I need the top of the base for our plate dispenser. It sits on a 2.5 mm aluminium wall, 590 x 145 outside with R12 corners, whose upper edge is 44 above the bench. Measure from the middle of the base: x right, y back.

Two legs of the moving carriage come up through it at y ±49.5. Each is 5 thick and 56 long and sweeps x −242.5 to 258.5. Above, the moving deck's underside is at 50.5. Below, carriage screws reach 37.9. A motor 42.3 square lies under the left end, x −289.2 to −246.8, y 24 to 64, top at 45.7, with its bracket in front from y 18. People lean on the middle with 50 N, and their hands and sleeves rub along the edges. Sixty a year.

The legs' two slots leave a strip 92 mm wide and 508 long that takes the hand. At 5 mm thick it sags at most 50 x 508³/(48 x 70,000 x 958) = 2.0 mm, even if its ends were free to turn, and sees 17 MPa. At 2.5 mm it would sag eight times as far and could reach the carriage, 6 mm below.

The blank is laser cut from 5052, which welds well. The slots are milled after welding, since heat moves them. They are 7 wide, 1 mm clear of each leg's side, and run 3.5 mm past the legs' travel. The left ends stop just beside the motor, so they don't open over it.

The motor stands higher than the wall's edge, so a pocket over it leaves 2.5 mm of metal and 0.8 mm of air. The top is at 49, 1.5 under the deck. The outer edge is rounded R5, the full thickness, for hands and sleeves.

CAD program (CadQuery, mm):

```python
"""Base cover. Lies on the wall's edge; the seam is TIG welded and ground flush. The slots are milled after that. The tapped bars that are welded inside the wall, for the screws that hold the cover down, are drilled true to the slots."""

import cadquery as cq

SKIN_T = 2.5
FOOT_H = 3
BASE_L, BASE_W, BASE_TOP = 590, 145, 49
BASE_CORNER, BASE_EDGE = 12, 5
BASE_UNDER = BASE_TOP - BASE_EDGE
SLOT_Y, SLOT_W, SLOT_RIGHT = 49.5, 7, 262
SLOT_LEFT = -246  # short of the tray's motor
NEMA17 = dict(side=42.3, length=40, holes=31, deep=4.5, shaft=24, cap=8, corner=4.5)
DRIVE_X = -268
DRIVE_Y = 24
BRACKET_T = 6


def block(x0, x1, y0, y1, z0, z1, r):
    """A block between these faces, its upright edges rounded by r."""
    return (
        cq.Workplane("XY", origin=((x0 + x1) / 2, (y0 + y1) / 2, z0))
        .rect(x1 - x0, y1 - y0)
        .extrude(z1 - z0)
        .edges("|Z")
        .fillet(r)
    )


def base_cover_blank():
    return block(-BASE_L / 2, BASE_L / 2, -BASE_W / 2, BASE_W / 2, BASE_UNDER, BASE_TOP, BASE_CORNER)


def base_slots():
    return (
        cq.Workplane("XY", origin=(0, 0, BASE_UNDER))
        .pushPoints([((SLOT_LEFT + SLOT_RIGHT) / 2, y) for y in (-SLOT_Y, SLOT_Y)])
        .slot2D(SLOT_RIGHT - SLOT_LEFT, SLOT_W)
        .extrude(BASE_EDGE)
    )


half = NEMA17["side"] / 2
motor_room = block(DRIVE_X - half - 1, DRIVE_X + half + 7, DRIVE_Y - BRACKET_T - 3, DRIVE_Y + NEMA17["length"] + 3, BASE_UNDER, BASE_TOP - SKIN_T, 4.5)  # room over the motor

cover = (
    block(-BASE_L / 2, BASE_L / 2, -BASE_W / 2, BASE_W / 2, FOOT_H, BASE_TOP, BASE_CORNER)
    .faces(">Z")
    .edges()
    .fillet(BASE_EDGE)
    .intersect(base_cover_blank())
    .cut(base_slots())
    .cut(motor_room)
)

result = cover
```
